Each sawn end of a robot's chest beam needs a closing piece that people can grab while they fit the torso; allow 250 N in any direction at its outer end. The beam's end is 80 mm wide and 120 mm high, with four M8 threads, 18 mm deep, at 20 mm across and 40 mm up and down from its centre. A fixed shoulder drive lies above, its underside 61 mm over that centre, and the arm's bracket swings past 72 mm out from the end face. The arm itself, hanging and rolled inward to its limit, comes to 58.2 mm from that face, level with the beam's underside and 28 mm to either side of its middle; the robots need 100 pieces a year.

I mill it from solid 6061-T6. It is 120 mm high, which leaves 1 mm under the drive, and 55 mm long, which leaves 17 mm to the swinging bracket. The arm sets that length: rolled fully in, it passes the lower outer corners with 3 mm to spare. A block of 58 mm would leave it only 0.2 mm, which the tolerance of a sawn beam can use up.

It starts flush with the beam at 80 mm wide, runs straight for 24 mm and tapers to 60 mm at the nose. The four screw heads sit 30 mm deep in 14 mm counterbores, so nothing stands out where hands go. That leaves 25 mm of metal under each head, and an M8 x 40 screw gets 15 mm of thread. At the nose about 3 mm of wall remains beside the counterbores.

A sideways pull of 250 N at 55 mm gives 13.8 N m, about 103 N on each far screw. At about 1.2 kg the solid block is heavy for that load.

A 14 mm bore runs through the middle, and the top has a recess 44 mm across and 3 mm deep. Its centre lies 29 mm from the beam, which keeps 4 mm of wall at the nose; 3 mm further out it would leave 1 mm.

CAD program (build123d, mm):

```python
"""End block."""

import math
from build123d import *

CLEAR = {2: 2.4, 2.5: 2.9, 3: 3.4, 4: 4.5, 5: 5.5, 6: 6.6, 8: 9}
COUNTER = {2: 4.3, 2.5: 5, 3: 6, 4: 7.5, 5: 9, 6: 11, 8: 14}
TORSO_D = 80
TORSO_H = 120
GRID = 40  # slot 8 profile system
END_BLOCK_L, END_BLOCK_FLAT, END_BLOCK_NOSE, END_BLOCK_GRIP = 55, 24, 60, 25  # the arm, rolled fully in, comes to 58.2 from the beam's end
HOLE_TABLE = []  # every hole of the pieces built so far, for the shop's programs
UP = (0, 0, 1)
BOTH = (-1, 1)


def spot(at, out=UP, x=None):
    """A place whose z points out of the metal."""
    return Location(Plane(at, x_dir=x, z_dir=out))


def outline(points, plane=Plane.XY):
    """A face through corners (u, v), or (u, v, radius) where they are rounded."""
    runs = []
    for before, here, after in zip(points[-1:] + points[:-1], points, points[1:] + points[:1]):
        corner = Vector(*here[:2])
        if len(here) == 2:
            runs.append([corner])
            continue
        a, b = (Vector(*before[:2]) - corner).normalized(), (Vector(*after[:2]) - corner).normalized()
        half = math.acos(a.dot(b)) / 2
        reach = here[2] / math.tan(half)
        runs.append([corner + a * reach, corner + (a + b).normalized() * here[2] * (1 / math.sin(half) - 1), corner + b * reach])
    edges = []
    for run, following in zip(runs, runs[1:] + runs[:1]):
        if len(run) == 3:
            edges.append(Edge.make_three_point_arc(*run))
        if (following[0] - run[-1]).length > 1e-6:
            edges.append(Edge.make_line(run[-1], following[0]))
    return plane * Face(Wire(edges))


def spun(points):
    return Solid.revolve(outline(points, Plane.XZ), 360, Axis.Z)


def rod(d, start, end, mode=Mode.ADD):
    way = Vector(end) - Vector(start)
    with Locations(spot(start, way)):
        Cylinder(d / 2, way.length, align=(Align.CENTER, Align.CENTER, Align.MIN), mode=mode)


def drill(piece, spots, d, depth, blind=False, counter=None, sink=0, fit=False, thread=None):
    """Holes. counter: (diameter, depth) of a counterbore; sink: diameter of a countersink; fit: reamed or bored H7; thread: (size, depth)."""
    HOLE_TABLE.append(dict(blank=piece.part, spots=spots, d=d, depth=depth, blind=blind, counter=counter, sink=sink, fit=fit, thread=thread))
    mouth, r = -counter[1] if counter else 0, (thread[0] if thread else d) / 2
    points = [(0, 0)] + ([(counter[0] / 2, 0), (counter[0] / 2, mouth)] if counter else [])
    points += [(sink / 2, mouth), (r, mouth - sink / 2 + r)] if sink else [(r, mouth)]
    if thread and blind:
        points += [(r, -thread[1]), (d / 2, -thread[1])]
    points += [(d / 2 if blind else r, -depth), (0, -depth - (0.3 * d if blind else 0))]
    with Locations(*spots):
        add(spun(points), mode=Mode.SUBTRACT)


def screw_holes(piece, spots, size, depth, head=0):
    drill(piece, spots, CLEAR[size], depth, counter=(COUNTER[size], head) if head else None)


def core_spots(x):
    return [spot((x, i * GRID / 2, j * GRID), (x, 0, 0)) for i in BOTH for j in BOTH]


half = [(0, TORSO_D / 2), (END_BLOCK_FLAT, TORSO_D / 2), (END_BLOCK_L, END_BLOCK_NOSE / 2, 2)]
with BuildPart() as p:
    extrude(outline([(c[0], -c[1], *c[2:]) for c in half] + half[::-1]), TORSO_H / 2, both=True)
    rod(44, (29, 0, TORSO_H / 2), (29, 0, TORSO_H / 2 - 3), Mode.SUBTRACT)
    screw_holes(p, core_spots(END_BLOCK_L), 8, END_BLOCK_L, END_BLOCK_L - END_BLOCK_GRIP)
    drill(p, [spot((END_BLOCK_L, 0, 0), (1, 0, 0))], COUNTER[8], END_BLOCK_L)

result = p.part
```
